A small underwater thruster needs the front closure of its dry motor can. The closure also holds the front bearing and the shaft seals. Distances run forward from the can's front face.

- Can: 52 mm outside. Its bore is 46 mm for the first 8.5 mm, then 45 mm. Three 3.4 mm radial holes lie 6 mm behind the face, 120° apart. The windings begin 20 mm behind it.
- Bearing 22 x 7 mm, its back at 11 mm, free to slide, with a 1 mm preload washer ahead of it.
- Shaft 8 mm. Its sealing track runs from 20 to 42.5 mm, and the propeller hub begins at 44 mm.
- Seals 8 x 14 x 4 mm inside and 8 x 16 x 5 mm outside, with grease between. The outer one rests on a loose 2 mm ring, 16 mm across.
- Fresh water at 2 MPa, which puts 300 N on the outer seal.
- Water should flow smoothly to the propeller.
- 48 a year.

Everything here shares the shaft's axis, so the nose is one turned piece of 6061-T6, hard anodised.

Behind the shoulder an 18 mm spigot enters the can. A groove 12 mm in holds an O-ring of 2 mm cord. That is past the radial screw holes, so the screws stay outside the seal. Three blind M3 threads meet those holes without opening a leak path.

The bearing seat is 0.012 mm over size, so the washer can push the bearing along. Ahead of it a 6 mm thick floor carries the inner seal. The 2 mm ring rests on a step between the two seal bores, about 0.7 mm wide. The outer seal's 300 N over its 32 mm² makes 9 MPa. A 1.5 mm gap between ring and inner seal holds grease.

Outside, the nose tapers from 52 to 22 mm for the flow. It ends at 42 mm, 2 mm short of the hub.

The model, in OpenSCAD:

```openscad
// Motor nose. z runs forward along the shaft, and the can's front face lies at z = -70.

$fn = 96;
eps = 0.01;

FIT = 0.06;
SLIDE = 0.012;
EDGE = 0.5;  // chamfers and lead-ins
CAN_D = 52;
CAN_FRONT = -70;
NOSE_TIP_D = 22;
NOSE_TIP = -28;
// cap seats and their screws
SEAT_D = 45;
SEAT_L = 18;
CAN_SCREW = 6;
// wider than the O-ring, which so passes the screw holes untouched
MOUTH_D = 46;
MOUTH_L = 8.5;
SHAFT_D = 8;
// 608
BEARING_D = 22;
BEARING_W = 7;
FRONT_BEARING = -59;
WAVE_T = 1;  // preload washer as fitted, 2 free
// lip seals, across and wide, each on a metal floor
OUTER_SEAL = [16, 5];
INNER_SEAL = [14, 4];
BACKUP_T = 2;
GREASE_GAP = 1.5;
GLAND = [2.7, 1.55];  // O-ring groove, width and depth

SCREW_D = 3;
SCREW_PITCH = 0.5;
SCREW_DEPTH = 7;

CAN_R = CAN_D / 2;
PLUG_R = (SEAT_D - FIT) / 2;
NOSE_SCREW_Z = CAN_FRONT - CAN_SCREW;
NOSE_BACK = CAN_FRONT - SEAT_L;
CAP_GROOVE = 12;  // from a cap's shoulder to its O-ring groove
PILOT_R = (MOUTH_D - 2 * FIT) / 2;
BEARING_SEAT_R = (BEARING_D + SLIDE) / 2;

// Points of a radial O-ring groove that begins at z and runs backward.
function groove(r, z) = [
    [r, z], [r - GLAND[1], z], [r - GLAND[1], z - GLAND[0]], [r, z - GLAND[0]]
];

// Points of a motor cap's spigot, from its shoulder to its end.
function cap_plug(shoulder) =
    let (step = shoulder - (MOUTH_L - 0.2), end = shoulder - SEAT_L) [
        [PILOT_R, shoulder], [PILOT_R, step], [PLUG_R, step],
        each groove(PLUG_R, shoulder - CAP_GROOVE),
        [PLUG_R, end + 1], [PLUG_R - EDGE, end]
    ];

// A blind tapped hole along +z, which ends in the drill's point.
module tapped(d, depth, pitch) {
    core = (d - pitch) / 2;
    drill_depth = depth + 2 * pitch;
    rotate_extrude()
        polygon([
            [0, -eps], [d / 2, -eps], [d / 2, depth], [core, depth],
            [core, drill_depth], [0, drill_depth + core / tan(59)]
        ]);
}

module cap_screws(z) {
    for (a = [0, 120, 240])
        rotate([0, 0, a])
            translate([PILOT_R, 0, z])
                rotate([0, -90, 0])
                    tapped(SCREW_D, SCREW_DEPTH, SCREW_PITCH);
}

OUTER_SEAL_R = OUTER_SEAL[0] / 2;
INNER_SEAL_R = INNER_SEAL[0] / 2;
RELIEF_R = BEARING_D / 2 - 1.5;
WAY_R = SHAFT_D / 2 + 0.5;
BACKUP_STEP = NOSE_TIP - 1 - OUTER_SEAL[1] - BACKUP_T;
SEAL_FLOOR = BACKUP_STEP - GREASE_GAP - INNER_SEAL[1];
FRONT_SEAT = FRONT_BEARING + BEARING_W + WAVE_T;
NOSE_PROFILE = [
    [OUTER_SEAL_R + EDGE, NOSE_TIP],
    [NOSE_TIP_D / 2, NOSE_TIP],
    [CAN_R, CAN_FRONT + 4],
    [CAN_R, CAN_FRONT],
    each cap_plug(CAN_FRONT),
    [BEARING_D / 2 + EDGE, NOSE_BACK],
    [BEARING_D / 2 + EDGE, FRONT_BEARING - 1],
    [BEARING_SEAT_R, FRONT_BEARING],
    [BEARING_SEAT_R, FRONT_SEAT],
    [RELIEF_R, FRONT_SEAT],
    [RELIEF_R, SEAL_FLOOR - 6],
    [WAY_R, SEAL_FLOOR - 6],
    [WAY_R, SEAL_FLOOR],
    [INNER_SEAL_R, SEAL_FLOOR],
    [INNER_SEAL_R, BACKUP_STEP - 1],
    [INNER_SEAL_R + 0.3, BACKUP_STEP],
    [OUTER_SEAL_R, BACKUP_STEP],
    [OUTER_SEAL_R, NOSE_TIP - 1]
];

difference() {
    rotate_extrude()
        polygon(NOSE_PROFILE);
    cap_screws(NOSE_SCREW_Z);
}
```
